Two angular contact bearings, 8 x 22 x 7 mm each, take the thrust of an actuator's screw. They sit in a 22 mm housing bore, their front face 1 mm below the housing's face, give or take their width tolerance. This part holds their outer rings in, against 1,780 N.

From the screw's axis and the housing's face:
- Outer ring's face: 18 to 22 mm diameter. The inner ring, 12.5 mm, and a 12 mm collar turn inside it. Between the rings, the balls and cage are set back 0.3 mm from the faces.
- Housing threads: M3 at ±13.5 mm across and ±8.5 mm up, 7 mm deep.
- Room: a channel 39.8 mm wide, its floor 14 mm below the axis, a cover 22 mm above.
- The part also carries a rubber stop ring, 17 mm outside, 13 inside and 8 long, with a 17.9 x 0.9 mm bead at its root. The ring's free end must stand 10.5 mm from the housing's face.

Volume: 4,000 a year.

The clamp must always press on the bearings and never on the housing. A spigot 21.8 mm across and 1.7 mm long therefore enters the bore and leaves 0.7 mm between plate and housing, more than the bearings' width can vary.

I mill it from C45 flat bar on both sides and blacken it. The plate is 36 x 26 x 4.3 mm, which fits the channel and leaves 4.5 mm from the screw centres to the edges. Each of the four M3 screws carries 1,780 / 4 = 445 N; their heads are countersunk into the plate.

The 13 mm bore clears the turning collar by 0.5 mm all round. The stop ring's seat is 17 mm wide and 2.5 mm deep, with an 18 mm undercut at its bottom for the bead. It lies within the spigot's diameter, so 3.5 mm of steel remains behind it.

The part in build123d (millimetres):

```python
"""Bearing retainer. x runs along the screw's axis toward the bearings, from the plate's outer face, which is 5 mm in front of the housing's face; z is up."""

from build123d import *

METRIC = {2: (0.4, 1.6, 2.4), 2.5: (0.45, 2.05, 2.9), 3: (0.5, 2.5, 3.4), 4: (0.7, 3.3, 4.5), 5: (0.8, 4.2, 5.5)}
LEAD_IN = 0.3
BLOCK_X = 29.25
STROKE = 87
RAIL_L = 150
BLOCK_L = 28.5
CAP_T = 7
PLATE_T = 1
WIPER_T = 1
PLATE_X = BLOCK_L / 2 + CAP_T
WIPER_X = PLATE_X + PLATE_T
STOP_X = WIPER_X + WIPER_T
FIXED_D = 22
FIXED_X = RAIL_L + 1
COLLAR_HOLE = 13
RETAINER_W, RETAINER_H, RETAINER_T, RETAINER_R, RETAINER_GAP = 36, 26, 4.3, 3, 0.7  # the gap outlasts the bearings' width tolerance
RETAINER_HOLES = [(y, z) for y in (13.5, -13.5) for z in (8.5, -8.5)]
RETAINER_M = 3
SINK_D = 6.8
RETAINER_X = RAIL_L - RETAINER_GAP - RETAINER_T
RETAINER_SPIGOT_D, RETAINER_SPIGOT_L = FIXED_D - 0.2, FIXED_X - RAIL_L + RETAINER_GAP
BUFFER_D = 17
BUFFER_L = 8
UNDERCUT_D = 18
UNDERCUT_W = 1
RETAINER_SEAT = BLOCK_X + STROKE + STOP_X + BUFFER_L - RETAINER_X
FROM_ZERO, BELOW_ZERO = (Align.CENTER, Align.CENTER, Align.MIN), (Align.CENTER, Align.CENTER, Align.MAX)


def across(x, way=1):
    """The plane across the axis at x, with y and z as its axes; way = -1 faces away from the bearings."""
    return Plane((x, 0, 0), x_dir=(0, way, 0), z_dir=(way, 0, 0))


def chamfered_hole(d, depth, by=LEAD_IN):
    Hole(d / 2, depth)
    Cone(d / 2, d / 2 + by, by, align=BELOW_ZERO, mode=Mode.SUBTRACT)


def buffer_seat(depth):
    chamfered_hole(BUFFER_D, depth)
    with Locations((0, 0, -depth)):
        Cylinder(UNDERCUT_D / 2, UNDERCUT_W, align=FROM_ZERO, mode=Mode.SUBTRACT)


with BuildPart() as retainer:
    with BuildSketch(across(0)):
        RectangleRounded(RETAINER_W, RETAINER_H, RETAINER_R)
    extrude(amount=RETAINER_T)
    with BuildSketch(across(RETAINER_T)):
        Circle(RETAINER_SPIGOT_D / 2)
    extrude(amount=RETAINER_SPIGOT_L)
    chamfer(retainer.edges().group_by(Axis.X)[-1], LEAD_IN)
    with Locations(across(0, -1)):
        Hole(COLLAR_HOLE / 2)
        buffer_seat(RETAINER_SEAT)
        with Locations(RETAINER_HOLES):
            CounterSinkHole(METRIC[RETAINER_M][2] / 2, SINK_D / 2, counter_sink_angle=90)

result = retainer.part
```
